We need the frame that carries two swinging plate trays on a centrifuge shaft, 300 a year. Heights are from the face that sits on the hub, distances from the spin axis.

- Hub: 15.98 mm spigot, 6 mm high; two M4 screws on a 30 mm circle, reaching 8 mm in.
- Shaft end: 5 mm up. An M5 x 20 screw with an 11.8 mm flanged head must enter it by at least 6 mm.
- Trays: 136.8 mm over the ears, one on each side, pivots 67 mm out and 24 mm up, 0.5 mm end play.
- Four pressed bushes: 12.04 mm outside, 20 mm long including a 1 mm flange of 18 mm, root radius up to 1 mm. Flanges face the trays.
- Swing: trays sweep 52 mm round their pivots, 47 mm further than 55 mm from mid-length.

Each pivot pulls 965 N outward, 12 mm inboard of the arm's middle. Whole frame within a 290 mm circle and under 0.6 kg. Ethanol vapour, 80 °C.

The mass limit rules out steel. I mill the frame in one piece from 7075-T6, so that no joint lies between the four bores and the hub's register, and anodise it against the vapour.

It is an H. The beams stand 139.3 mm apart: the tray, two bush flanges and the end play. The bar is 20 mm wide, which leaves 5 mm to the sweep, and its 9 mm corner radii end 48 mm from the pivots. It is 19 mm high with a 0.5 mm recess for the screw head, so the screw enters the shaft by 6.5 mm. The pivots lie higher than the bar's middle, so the arms rise to them at 45°.

At the saddle a beam is 19.5 x 19 mm. The pull acts 14.5 mm above its middle and 12 mm to the side, about 25 MPa in all. The arms are 20 mm high, which leaves 4 mm above and below each 12 mm seat. A 1 mm chamfer at each inner mouth clears the root of the bush flange.

CAD program (CadQuery, mm):

```python
"""Rotor yoke. The origin is the middle of the bar's underside."""

import math

import cadquery as cq

NEST_L = 128.4
FLAT_MARGIN = 0.2
FLAT_L = NEST_L + 2 * FLAT_MARGIN
SHEET, BEND_R = 2, 2
FOLD_R = BEND_R + SHEET
CARRIER_L = FLAT_L + 2 * FOLD_R
BUSH_D = 12
BUSH_FLANGE_T = 1
END_PLAY = 0.5
BUSH_ROOT_R = 1  # behind the folded flange, the largest of ISO 3547; the seat is chamfered by as much
ARM_W, ARM_H, ARM_REACH = 19.5, 20, 83
GAP = CARRIER_L + 2 * BUSH_FLANGE_T + END_PLAY
SPAN = GAP + 2 * ARM_W
BAR_W, BAR_H, WEB_R, EDGE_R, FOOT_R, FOOT_L = 20, 19, 9, 1, 0.5, 6
PIVOT_Y, PIVOT_Z = 67, 24
ARM_LOW, ARM_TOP, TIP_Y = PIVOT_Z - ARM_H / 2, PIVOT_Z + ARM_H / 2, ARM_REACH - ARM_H / 2
SADDLE_W, KEEL_W, KEEL_R, ARMPIT_R, SHOULDER_R = 11, 30, 10, 15, 18
ARMPIT_Y, SHOULDER_Y = KEEL_W / 2 + ARM_LOW, SADDLE_W / 2 + ARM_TOP - BAR_H  # the arms rise at 45 degrees
SEAT_D, SEAT_DEPTH = 12.5, 0.5
SCREW_HOLE, REGISTER_D, REGISTER_DEPTH, CHAMFER = 5.5, 16, 6.5, 0.5
TAP_D = 4
TAP_DEPTH = 10
TAP_DRILL = 3.3
TAP_DRILL_DEPTH = 13
HUB_PCD = 30


def round_off(sketch, radius, corner):
    """Round a corner and its mirror image."""
    y, z = corner
    for side in (-1, 1):
        sketch.reset().vertices(cq.selectors.NearestToPointSelector((side * y, z, 0))).fillet(radius)
    sketch.reset()


def beam_outline():
    """A side beam seen along the bar: the keel, two raised arms and the saddle between them."""
    keel, armpit, shoulder = (KEEL_W / 2, 0), (ARMPIT_Y, ARM_LOW), (SHOULDER_Y, ARM_TOP)
    right = [keel, armpit, (TIP_Y, ARM_LOW), (TIP_Y, ARM_TOP), shoulder, (SADDLE_W / 2, BAR_H)]
    left = [(-y, z) for y, z in reversed(right)]
    sketch = cq.Sketch().polygon([*right, *left, right[0]])
    round_off(sketch, KEEL_R, keel)
    round_off(sketch, ARMPIT_R, armpit)
    round_off(sketch, SHOULDER_R, shoulder)
    return sketch.push([(-TIP_Y, PIVOT_Z), (TIP_Y, PIVOT_Z)]).circle(ARM_H / 2).reset().clean()


outline = beam_outline()

# Centre bar, flaring into the beams
windows = (
    cq.Workplane("XY")
    .rarray(1, BAR_W + ARM_REACH, 1, 2)
    .rect(GAP, ARM_REACH)
    .extrude(BAR_H)
    .edges("|Z")
    .fillet(WEB_R)
)
yoke = (
    cq.Workplane("XY")
    .rect(SPAN, BAR_W + 2 * WEB_R)
    .extrude(BAR_H)
    .cut(windows)
    .faces(">Z")
    .edges(cq.selectors.BoxSelector((-GAP / 2, -BAR_W, 0), (GAP / 2, BAR_W, 2 * BAR_H)))
    .fillet(EDGE_R)
    .intersect(cq.Workplane("YZ").placeSketch(outline).extrude(SPAN / 2, both=True))
)

# Side beams; the rounding of the inner edges runs on along the underside of the bar
for x in (-SPAN / 2, GAP / 2):
    yoke = yoke.union(cq.Workplane("YZ", origin=(x, 0, 0)).placeSketch(outline).extrude(ARM_W))
yoke = (
    yoke.faces("|X")
    .edges()
    .filter(lambda e: abs(e.Center().x) > GAP / 2 + ARM_W / 2 or e.Center().z > BAR_H + EDGE_R)
    .fillet(EDGE_R)
)

# Blends where the beams rise from the top of the bar
foot = (
    cq.Workplane("XZ")
    .moveTo(GAP / 2, BAR_H + FOOT_R)
    .threePointArc(
        (GAP / 2 - FOOT_R * (1 - math.sqrt(0.5)), BAR_H + FOOT_R * (1 - math.sqrt(0.5))),
        (GAP / 2 - FOOT_R, BAR_H),
    )
    .lineTo(GAP / 2, BAR_H)
    .close()
    .extrude(FOOT_L / 2, both=True)
)
for y in (-BAR_W / 2, BAR_W / 2):
    blend = foot.translate((0, y, 0))
    yoke = yoke.union(blend).union(blend.mirror("YZ"))

pivots = (
    cq.Workplane("YZ", origin=(-SPAN / 2, 0, 0))
    .pushPoints([(-PIVOT_Y, PIVOT_Z), (PIVOT_Y, PIVOT_Z)])
    .circle(BUSH_D / 2)
    .extrude(SPAN)
)
yoke = (
    yoke.cut(pivots)
    .edges("%CIRCLE")
    .filter(lambda e: abs(e.radius() - BUSH_D / 2) < 0.001 and abs(abs(e.Center().x) - GAP / 2) < 0.001)
    .chamfer(BUSH_ROOT_R)
)

# Seat for the centre screw above; register and threads for the hub below
yoke = (
    yoke.copyWorkplane(cq.Workplane("XY", origin=(0, 0, BAR_H)))
    .pushPoints([(0, 0)])
    .cboreHole(SCREW_HOLE, SEAT_D, SEAT_DEPTH)
)
yoke = yoke.cut(cq.Workplane("XY").circle(REGISTER_D / 2).extrude(REGISTER_DEPTH))
yoke = yoke.cut(cq.Workplane(obj=cq.Solid.makeCone(REGISTER_D / 2 + CHAMFER, REGISTER_D / 2, CHAMFER)))
yoke = (
    yoke.faces("<Z")
    .workplane(origin=(0, 0, 0))
    .polarArray(HUB_PCD / 2, 0, 360, 2)
    .cboreHole(TAP_DRILL, TAP_D, TAP_DEPTH, TAP_DRILL_DEPTH)
)

result = yoke
```
